Please design the left lower arm of a hoist-hung panel turner. Measure y forward from the heel and z up from the floor. The arm lies level at z 110, between its inner face 160 mm and its outer face 190 mm from the machine's centre plane.

At the rear it joins an upright leg, a 60 x 30 mm tube centred on y 30. A 60 mm high cross tube meets its inner face at y 5 to 35. At y 875 a 60 mm high front bar closes it. The turning shaft crosses at y 780 in a welded sleeve of 47.8 mm diameter. Two welded screw bosses of 19.8 mm sit 42 mm before and behind it.

The arm is also part of the vacuum reserve, and water must drain into the cross tube. It carries up to 730 N m at the leg, and the drive presses down on the front bar, with 1.8 kN of that on this arm. We build 30 a year.

The arm has to be a beam and a tank at once, so I use closed box tube, 60 x 30 x 4 mm in S355. At the leg, 730 N m on 8.8 cm³ gives 83 MPa.

It is sawn with a 45 degree mitre to match the leg, 875 mm along the lower edge. The front end is square for the bar.

Annular cutters open a 48 mm seat and two 20 mm seats through both walls, 0.2 mm over the sleeve and bosses that are welded in. The large seat leaves 6 mm of tube above and below. There the front bar's 1.8 kN acts at 95 mm: 171 N m on 6.4 cm³, or 27 MPa with the sleeve not counted.

A 12 mm hole in the inner wall opens the arm to the cross tube. Its lower edge is 0.5 mm above the inside floor, so hardly any water stays behind.

The model, in FreeCAD:

```python
"""Left arm. Here z runs forward from the leg's centre line (the brief's y 30), y up from the arm's centre line (the brief's z 110) and x outward from it."""

import FreeCAD as App
import Part
from FreeCAD import Vector
from math import radians, tan

X = Vector(1, 0, 0)
TUBE_W, TUBE_H, TUBE_WALL, TUBE_R = 30, 60, 4, 5
ARM_END = 875
LEG_Y = 30
AIR_HOLE, AIR_DEPTH = 12, TUBE_WALL + 2  # the frame is the reserve tank: its tubes are open to each other
ARM_DRAIN_Y = 24
AXIS_Y = 780
HOUSING_BOLT = 42
SLEEVE_SEAT = 48
ARM_BOSS_SEAT = 20


def rounded_bar(w, h, r, start, end):
    bar = Part.makeBox(w, h, end - start, Vector(-w / 2, -h / 2, start))
    corners = [e for e in bar.Edges if abs(e.BoundBox.ZLength - (end - start)) < 0.01]
    return bar.makeFillet(r, corners)


def saw(length, bevel, over=50):
    """Stock along z, from 0 to its length, with its start mitred."""
    outer = rounded_bar(TUBE_W, TUBE_H, TUBE_R, -over, length)
    # the bore runs out past both ends of the stock
    inner = rounded_bar(TUBE_W - 2 * TUBE_WALL, TUBE_H - 2 * TUBE_WALL, TUBE_R - TUBE_WALL, -over - 1, length + 1)
    y = TUBE_H / 2 + 5
    z = y * tan(radians(bevel))
    low = -max(z, over) - 10
    points = [Vector(-TUBE_W, -y, low), Vector(-TUBE_W, y, low), Vector(-TUBE_W, y, z), Vector(-TUBE_W, -y, -z)]
    waste = Part.Face(Part.makePolygon(points + points[:1])).extrude(X * (2 * TUBE_W))
    return outer.cut(inner).cut(waste)


arm = saw(ARM_END - LEG_Y, 45)

# sleeve and boss seats, through both walls
for y, d in ((0, SLEEVE_SEAT), (HOUSING_BOLT, ARM_BOSS_SEAT), (-HOUSING_BOLT, ARM_BOSS_SEAT)):
    arm = arm.cut(Part.makeCylinder(d / 2, TUBE_W + 2, Vector(-TUBE_W / 2 - 1, 0, AXIS_Y - LEG_Y + y), X))

# air hole, through one wall only
air_at = Vector(-TUBE_W / 2 - 1, TUBE_WALL + (AIR_HOLE + 1 - TUBE_H) / 2, ARM_DRAIN_Y - LEG_Y)
arm = arm.cut(Part.makeCylinder(AIR_HOLE / 2, AIR_DEPTH + 1, air_at, X))

result = arm
Part.show(result)
```
